This is a micro servo's output: a gear at the bottom, the arm's spline at the top. Heights in mm from its underside. It sits on a 1.4 D-shaft, 1.05 across the flat, whose tip is at 2.55 and which turns a potentiometer. An 11-tooth pinion (module 0.3, 25°, shift +0.25) drives it from 6 away, up to 3.15. The pinion's own wheel, 9.15 across, turns below, with its top at −0.25. At mid-travel the shaft's flat faces away from the pinion. A bush of 4.3 bore spans 2.55 to 4.65, with a 6.2 flange up to 3.55.

Two fixed stops, at radii 3.2 to 5.2 and heights 2.55 to 3.55, begin 105° either side of the direction away from the pinion; travel is ±90°. The arm has a 25-tooth, 4 mm socket, 2.7 deep, and a 1.6 self-tapping screw. Loads: 99 mN m, and 50 N downward onto a gear at −0.05. Room round the wheel is 9.35 across. 100,000 a year.

Torque enters at the teeth and leaves at the spline, so both belong in one piece. Glass-filled nylon is moulded to that shape. The wheel has 29 teeth, 2.4 mm wide. At 99 mN m they carry 23 N, about 70 MPa at the root with a form factor of 0.45.

The wheel is hollowed from below to a 1 mm web, which keeps sections even, and leaves a 3 mm hub to pass the 50 N down. Travel of ±90 degrees never brings the teeth opposite the pinion into mesh. The stop lug, 30 degrees wide, stands on those.

A 5.7 mm shoulder runs under the bush's flange and takes any pull. The 4.2 mm journal ends 0.2 mm above the bush, so the arm lands on the gear and cannot rub.

In the D bore, two small ribs press the shaft onto its flat and remove play from the potentiometer. The bore's floor stops on the shaft's tip, which sets the height. The arm screw gets a 1.3 mm pilot, 3.8 deep.

The part in build123d (millimetres):

```python
"""Output gear, built up from its underside. HIGH_SEAM, TOWER_TOP, ROOF_UNDER, POT_SHAFT_TOP, SPLINE_TOP and the heights in _Z in capitals count from the servo's base, 19.45 lower."""

import math
from build123d import *

WALL, DRAFT = 1, 0.5  # thickness of the case's roof, which holds the bush; draft in degrees
EDGE_R = 0.4
HIGH_SEAM = 15.8
TOWER_TOP = 24
ROOF_UNDER = TOWER_TOP - WALL
PLAY = 0.05  # on the D bore's diameter, between thrust shoulder and bush, and where the lug's foot steps back
CRUSH = 0.05  # a side, on the small ribs that make a moulded seat tight
LEAD_IN = 0.3
POT_SHAFT_D = 1.4
POT_SHAFT_FLAT = 1.05
POT_SHAFT_TOP = 22
BACKLASH = 0.015  # comes off each tooth
WHEEL_3 = (0.3, 29, -0.25, 25, 0)
OUTPUT_WHEEL = WHEEL_3
FACE_1, FACE_2, FACE_3, OUTPUT_FACE = 0.8, 0.8, 1.1, 2.4
DECK_GAP, WHEEL_GAP = 0.2, 0.25
GEAR_1_Z = HIGH_SEAM + DECK_GAP
GEAR_2_Z = GEAR_1_Z + FACE_1 + WHEEL_GAP
GEAR_3_Z = GEAR_2_Z + FACE_2 + WHEEL_GAP
OUTPUT_Z = GEAR_3_Z + FACE_3 + WHEEL_GAP
BORE_PLAY = 0.03
GATES = 3
GATE_R = 3.2
WELL_D, WELL_DEPTH = 1.1, 0.25  # the pin gates tear off in wells, clear of the wheel below
SPLINE_D, SPLINE_ROOT_D, SPLINE_TEETH, SPLINE_TOP = 4, 3.6, 25, 27
SPLINE_LAND, SPLINE_FOOT = 0.3, 0.85  # a tooth's width at tip and root, in pitches
JOURNAL_D, JOURNAL_PROUD = 4.2, 0.2  # the arm lands on the journal's end, this far above the bush
ARM_SCREW_PILOT_D, ARM_SCREW_DEPTH = 1.3, 3.8  # for a 1.6 mm arm screw
HUB_D, RIM_BORE_D, WHEEL_WEB = 3, 5.8, 1
CRUSH_RIB_R, CRUSH_RIB_ANGLE = 0.2, 130  # two ribs in the D bore, this far round from the flat
LUG_INNER_R = 3.2
LUG_ANGLE = 30
LUG_H = 1  # of lug and stops, which overlap by 0.85
BUSH_D, BUSH_PROUD = 5.7, 0.1
BUSH_FLANGE_T = 1
UP = (Align.CENTER, Align.CENTER, Align.MIN)
DOWN = (Align.CENTER, Align.CENTER, Align.MAX)


def lean(height):
    """What a wall loses to its draft over that height."""
    return height * math.tan(math.radians(DRAFT))


def sector(z, x, inner, outer, start, angle):
    """Part of a ring about (x, 0) at height z, from start through angle."""
    with BuildSketch(Plane(origin=(x, 0, z))) as outline:
        with BuildLine():
            inside = CenterArc((0, 0), inner, start, angle)
            outside = CenterArc((0, 0), outer, start, angle)
            Line(inside @ 0, outside @ 0)
            Line(inside @ 1, outside @ 1)
        make_face()
    return outline.sketch


def polar(radius, angle):
    return radius * math.cos(angle), radius * math.sin(angle)


def tip_d(gear):
    module, teeth, shift, _, cut = gear
    return module * (teeth + 2 + 2 * shift) - 2 * cut


def gear_outline(gear, z=0):
    """Involute teeth with round roots at height z, with a tooth on +X."""
    module, teeth, shift, angle, cut = gear
    alpha, pitch = math.radians(angle), 2 * math.pi / teeth
    base, tip = module * teeth / 2 * math.cos(alpha), tip_d(gear) / 2
    root, working = tip + cut - 2.25 * module, tip + cut - 1.95 * module
    foot = max(base, working)
    middle = (foot + tip) / 2

    def half(radius):
        roll = math.acos(min(base / radius, 1))
        return (math.pi / 2 + 2 * shift * math.tan(alpha) - BACKLASH / module) / teeth + math.tan(alpha) - alpha - math.tan(roll) + roll

    with BuildLine() as tooth:
        for side in (-1, 1):
            ThreePointArc([polar(r, side * half(r)) for r in (foot, middle, tip)])
            if working < foot:
                Line(polar(working, side * half(foot)), polar(foot, side * half(foot)))
        ThreePointArc([polar(tip, side * half(tip)) for side in (-1, 0, 1)])
        ThreePointArc(polar(working, half(foot)), polar(root, pitch / 2), polar(working, pitch - half(foot)))
    with BuildSketch(Plane.XY.offset(z)) as outline:
        make_face([edge.rotate(Axis.Z, math.degrees(k * pitch)) for k in range(teeth) for edge in tooth.edges()])
    return outline.sketch


def rims(part, diameter, z):
    """The round edges of that diameter at height z."""
    return part.edges().filter_by(GeomType.CIRCLE).filter_by(lambda e: abs(2 * e.radius - diameter) < 0.02 and abs(e.arc_center.Z - z) < 0.001)


def gate_wells():
    """The wells of a wheel's pin gates, the first on -X."""
    with BuildPart() as wells:
        with PolarLocations(GATE_R, GATES, 180):
            Cone(WELL_D / 2, WELL_D / 2 - WELL_DEPTH / 2, WELL_DEPTH, align=UP)
    return wells.part


spline_z, top = TOWER_TOP + BUSH_PROUD + JOURNAL_PROUD - OUTPUT_Z, SPLINE_TOP - OUTPUT_Z
lug_r = tip_d(OUTPUT_WHEEL) / 2 - BORE_PLAY
with BuildPart() as gear:
    # Wheel, cored from below
    extrude(gear_outline(OUTPUT_WHEEL), amount=OUTPUT_FACE)
    with BuildSketch(Plane.XZ) as hollow:
        depth, slope = OUTPUT_FACE - WHEEL_WEB, 4 * lean(OUTPUT_FACE - WHEEL_WEB)
        Polygon((HUB_D / 2, 0), (RIM_BORE_D / 2, 0), (RIM_BORE_D / 2 - slope, depth), (HUB_D / 2 + slope, depth), align=None)
        fillet(hollow.vertices().group_by(Axis.Y)[-1], EDGE_R)
    revolve(axis=Axis.Z, mode=Mode.SUBTRACT)
    add(gate_wells(), mode=Mode.SUBTRACT)

    # Stop lug, standing on teeth that never come into mesh; thrust shoulder and journal
    extrude(sector(0, 0, LUG_INNER_R + PLAY, lug_r, -LUG_ANGLE / 2, LUG_ANGLE), amount=OUTPUT_FACE, dir=(0, 0, 1))
    extrude(sector(OUTPUT_FACE, 0, LUG_INNER_R, lug_r, -LUG_ANGLE / 2, LUG_ANGLE), amount=LUG_H, dir=(0, 0, 1))
    with Locations((0, 0, OUTPUT_FACE)):
        Cylinder(BUSH_D / 2, ROOF_UNDER - BUSH_FLANGE_T - PLAY - OUTPUT_Z - OUTPUT_FACE, align=UP)
        Cylinder(JOURNAL_D / 2, spline_z - OUTPUT_FACE, align=UP)
    chamfer(rims(gear, JOURNAL_D, spline_z), (JOURNAL_D - SPLINE_D) / 3)

    # Spline for the servo arm, with a lead-in at its tip
    with BuildSketch(Plane.XY.offset(spline_z)):
        pitch = 2 * math.pi / SPLINE_TEETH
        tooth = ((SPLINE_ROOT_D, -SPLINE_FOOT), (SPLINE_D, -SPLINE_LAND), (SPLINE_D, SPLINE_LAND), (SPLINE_ROOT_D, SPLINE_FOOT))
        Polygon(*[polar(d / 2, (k + part / 2) * pitch) for k in range(SPLINE_TEETH) for d, part in tooth], align=None)
    extrude(amount=top - spline_z)
    with BuildSketch(Plane.XZ):
        Polygon((SPLINE_D / 2 - LEAD_IN, top), (SPLINE_D / 2 + LEAD_IN, top - 2 * LEAD_IN), (SPLINE_D / 2 + LEAD_IN, top), align=None)
    revolve(axis=Axis.Z, mode=Mode.SUBTRACT)

    # Pilot hole of the arm screw above; D bore below, whose two ribs press the shaft onto the flat and whose floor stops on the shaft's tip
    with Locations((0, 0, top)):
        Cylinder(ARM_SCREW_PILOT_D / 2, ARM_SCREW_DEPTH, align=DOWN, mode=Mode.SUBTRACT)
    chamfer(rims(gear, ARM_SCREW_PILOT_D, top), LEAD_IN / 2)
    with BuildSketch():
        Circle((POT_SHAFT_D + PLAY) / 2)
        with Locations([polar(POT_SHAFT_D / 2 - CRUSH + CRUSH_RIB_R, math.radians(side * CRUSH_RIB_ANGLE)) for side in (-1, 1)]):
            Circle(CRUSH_RIB_R, mode=Mode.SUBTRACT)
        with Locations((POT_SHAFT_FLAT - POT_SHAFT_D / 2, 0)):
            Rectangle(POT_SHAFT_D, POT_SHAFT_D, align=(Align.MIN, Align.CENTER), mode=Mode.SUBTRACT)
    extrude(amount=POT_SHAFT_TOP - OUTPUT_Z, mode=Mode.SUBTRACT)
    Cone(POT_SHAFT_D / 2 + LEAD_IN / 2, POT_SHAFT_D / 2 - LEAD_IN / 2, LEAD_IN, align=UP, mode=Mode.SUBTRACT)

result = gear.part
```
